The left hand of a toy robot is a C-shaped mitt, open toward the hip, in a different colour from the arm, and this is its rear half. With x out from the arm's inner face, y back and z up from the shoulder, it meets the front half, which has 0.7 mm tongues, on y = 0; the arm's rear edge above it lies at z -11.8 on the inside, dips to -16 between x 6 and 11.6 and returns to -10.3 outside, and an arm lug fills y 0 to 1.2 round a 2 mm screw that enters from behind at x 11, z -22. A child may pull the hand with 90 N, the robot falls from 850 mm, and 100,000 are made a year.

One screw has to hold both mitt halves and the arm, so it goes through the arm's lug. Behind the lug stands a 6.3 mm tube with a 4.1 mm well. The screw head seats at y 2.6, on a floor 1.4 mm thick that presses on the lug. A pull on the hand then goes through the screw into the arm and not into the thin edge of the cuff. Whether the lug stands 90 N is to be tested.

The half is moulded in black ABS with a 1.4 mm wall and draws straight back. Its upper edge follows the arm's dipped edge with 0.05 mm of play, and the dip keeps the mitt from turning on its single screw.

The C is a 4.3 mm round with a 2.1 mm mouth at the seam, and draft opens them to 4.5 and 2.3 mm at the back. It is cut right through and lined with a 1.1 mm wall, so the hollow inside doesn't show. Rebates along the seam take the front half's tongues.

The model, in FreeCAD:

```python
"""Mitt rear left."""

import math
import FreeCAD as App
import Part
from FreeCAD import Vector

DRAFT = 0.75
SKIN_DRAFT = math.tan(math.radians(0.9))
ARM_WALL = 1.4
FIT = 0.1  # half of it is the play at the arm's edge; the rebates are deeper than the tongues by all of it
CLEAR_D = 2.3
WELL_D, WELL_WALL, WELL_FLOOR = 4.3, 1.1, 1.4
TUBE_D = WELL_D + 2 * WELL_WALL
LAP_H, LAP_LIP = 0.7, 0.8  # at a seam, the inner part of one wall laps behind the lip of the other
FAR = 90  # beyond every shell

ARM = (
    (-33.5, 7, 10, -1.5, 1.5, 2.5, 2.5), (-33.5, 3, 13.5, -6.5, 6.5, 2.6, 2.6), (-30.5, 0.4, 17.3, -10.5, 10.5, 3, 3), (-22, 0, 18, -11, 11, 3, 3),
    (-13, 0, 16.3, -10, 10, 3, 3), (-4, 0, 13.8, -8, 8, 3, 3), (3, 0, 10.6, -7, 7, 3, 3), (6, 0.6, 7.4, -4.5, 4.5, 2.6, 2.6), (6, 3, 5, -1, 1, 2.5, 2.5))
CUFF = [(-3, -11.8, 0), (2.2, -11.8, 1.5), (6, -16, 2.5), (11.6, -16, 2.5), (15, -10.3, 1.5), (21, -10.3, 0)]
MITT_SCREW = (11, -22)
GRIP = (4.2, -26.8)
GRIP_D = 4.2
GRIP_MOUTH = 2.0
CUFF_LUG_T = 1.2


def spot(u, v, h):
    return Vector(u, h, v)


def span(u0, u1, v0, v1, r=0):
    return [(u0, v0, r), (u1, v0, r), (u1, v1, r), (u0, v1, r)]


def outline(h, corners, grow=0):
    """A closed sketch through corners (u, v, radius), which run anticlockwise, grown all round."""
    runs = []
    for k, (u, v, r) in enumerate(corners):
        before, after = corners[k - 1], corners[(k + 1) % len(corners)]
        p = Vector(u, v, 0)
        a = (p - Vector(before[0], before[1], 0)).normalize()
        b = (Vector(after[0], after[1], 0) - p).normalize()
        turn = math.atan2(a.cross(b).z, a.dot(b))
        out = Vector(a.y + b.y, -a.x - b.x, 0).normalize()
        p = p + out * (grow / math.cos(turn / 2))
        r = max(r + math.copysign(1, turn) * grow, 0.2) if r else 0
        leg, bulge = r * abs(math.tan(turn / 2)), math.copysign(r / math.cos(turn / 2) - r, turn)
        runs.append([spot(q.x, q.y, h) for q in (p - a * leg, p - out * bulge, p + b * leg)])
    edges = []
    for run, after in zip(runs, runs[1:] + runs[:1]):
        if (run[0] - run[2]).Length > 1e-6:
            edges.append(Part.Arc(*run).toShape())
        if (run[2] - after[0]).Length > 1e-6:
            edges.append(Part.LineSegment(run[2], after[0]).toShape())
    return Part.Wire(edges)


def pad(corners, root, tip, grow=0):
    """A drafted extrusion that has the sketch's size at its tip, and widens toward its root."""
    wider = abs(root - tip) * math.tan(math.radians(DRAFT))
    return Part.makeLoft([outline(root, corners, grow + wider), outline(tip, corners, grow)], True, True)


def narrowing(corners, root, tip, grow=0):
    """A drafted extrusion that has the sketch's size at its root."""
    return pad(corners, root, tip, grow - abs(root - tip) * math.tan(math.radians(DRAFT)))


def post(at, d, root, tip):
    """A round boss or core pin, d across at its tip."""
    high = abs(tip - root)
    return Part.makeCone(d / 2 + high * math.tan(math.radians(DRAFT)), d / 2, high, spot(*at, root), spot(0, 0, tip - root))


def hole(at, d, start, end):
    return Part.makeCylinder(d / 2, abs(end - start), spot(*at, start), spot(0, 0, end - start))


def blend(rows, t):
    """The row at t, 0 to 1, on the cubic B-spline that the rows steer."""
    spans = len(rows) - 3
    knots, k = [0] * 3 + list(range(spans + 1)) + [spans] * 3, min(int(t * spans), spans - 1)
    row = list(rows[k:k + 4])
    for level in (1, 2, 3):
        for j in range(3, level - 1, -1):
            f = (t * spans - knots[j + k]) / (knots[j + k + 4 - level] - knots[j + k])
            row[j] = [(1 - f) * p + f * q for p, q in zip(row[j - 1], row[j])]
    return row[3]


def on_skin(side, t, angle):
    """A point of the half on that side of the seam; the skin leans in from the seam all round, for draft."""
    z, x0, x1, y0, y1, low, high = blend(ARM, t)
    n, c, s = (low, high)[side > 0], math.cos(angle), math.sin(angle)
    reach = (abs(c) ** n + max(s, 0) ** n) ** (-1 / n)
    depth = abs((y0, y1)[side > 0]) * reach * s
    widest, middle = max(r[2] - r[1] for r in ARM) / 2, (ARM[0][0] + ARM[-1][0]) / 2
    across = (x0 + x1) / 2 + (x1 - x0) / 2 * reach * c * (1 - SKIN_DRAFT * depth / widest)
    return spot(across, z - SKIN_DRAFT * depth * (z - middle) / (ARM[-1][0] - middle), side * depth)


def stations(side, fine=300):
    """Where the sections lie: at even steps along the skin, since a loft through uneven ones bulges."""
    rings = [[on_skin(side, i / fine, math.pi * k / 4) for k in range(5)] for i in range(fine + 1)]
    run = [0]
    for a, b in zip(rings, rings[1:]):
        run.append(run[-1] + sum((q - p).Length for p, q in zip(a, b)))
    steps = 4 * (len(ARM) - 2)
    marks = [0]
    for k in range(1, steps):
        s = run[-1] * k / steps
        i = max(j for j, length in enumerate(run) if length <= s)
        marks.append((i + (s - run[i]) / (run[i + 1] - run[i])) / fine)
    return marks + [1]


def skin(side, inset=0):
    """One half of a shell's outer body, or of the body that lies inset under it, lofted up z. It runs a little past the seam."""
    past, small, sections = 0.18, 1e-4, []
    angles = [-past, *(math.pi * k / 20 for k in range(21)), math.pi + past]
    for t in stations(side):
        points = []
        for a in angles:
            up = on_skin(side, min(t + small, 1), a) - on_skin(side, max(t - small, 0), a)
            along = on_skin(side, t, a + small) - on_skin(side, t, a - small)
            points.append(on_skin(side, t, a) - along.cross(up).normalize() * (inset * side))
        if t in (0, 1):
            points = [Vector(p.x, p.y, points[1].z) for p in points]
        curve = Part.BSplineCurve()
        curve.interpolate(Points=points, Parameters=angles)
        sections.append(Part.Wire([curve.toShape(), Part.LineSegment(points[-1], points[0]).toShape()]))
    return Part.makeLoft(sections, True, False, False, 8)


def seam_face(inset):
    """The section at the seam of the body that lies inset under the skin."""
    return skin(-1, inset).common(Part.Face(outline(0, span(-FAR, FAR, -FAR, 2 * FAR)))).Faces[0]


def lap(wall, zones):
    """Within the zones: the rebates that the tongues of the other half enter."""
    outer, inner, high, grow = LAP_LIP, wall + 0.2, LAP_H + FIT, 0.3
    ring = seam_face(outer).cut(seam_face(inner))
    strips = [strip for zone in zones for strip in ring.common(Part.Face(outline(0, zone, grow))).Faces]
    return [strip.translated(spot(0, 0, -0.2)).extrude(spot(0, 0, high + 0.2)) for strip in strips]


def above_cuff(grow=0):
    return narrowing([*CUFF, (21, 10, 0), (-3, 10, 0)], -1, 14, grow)


MITT_SEAT = CUFF_LUG_T + WELL_FLOOR


def grip(grow=0):
    """The C of the mitt, open toward the hip."""
    return [post(GRIP, GRIP_D + 2 * grow, 14, -2.5),
            pad(span(-3, GRIP[0], GRIP[1] - GRIP_MOUTH / 2, GRIP[1] + GRIP_MOUTH / 2), 14, -2.5, grow)]


def mitt_left():
    room = skin(1, ARM_WALL)
    room = room.cut([*grip(1.1), post(MITT_SCREW, TUBE_D - 0.2, 14, CUFF_LUG_T)])

    beside = Part.makeBox(2 * FAR, FAR, 3 * FAR, Vector(-FAR, -FAR, -FAR))
    p = skin(1).cut([above_cuff(FIT / 2), beside])
    p = p.cut(room)
    p = p.cut(grip())
    p = p.cut(lap(ARM_WALL, [span(-1, 4, -23.5, -13), span(11.5, 20, -35, -11.5), span(3, 6.3, -35, -30.6)]))
    return p.cut([post(MITT_SCREW, WELL_D - 0.2, 14, MITT_SEAT), hole(MITT_SCREW, CLEAR_D, 0, 4)])


result = mitt_left()
Part.show(result)
```
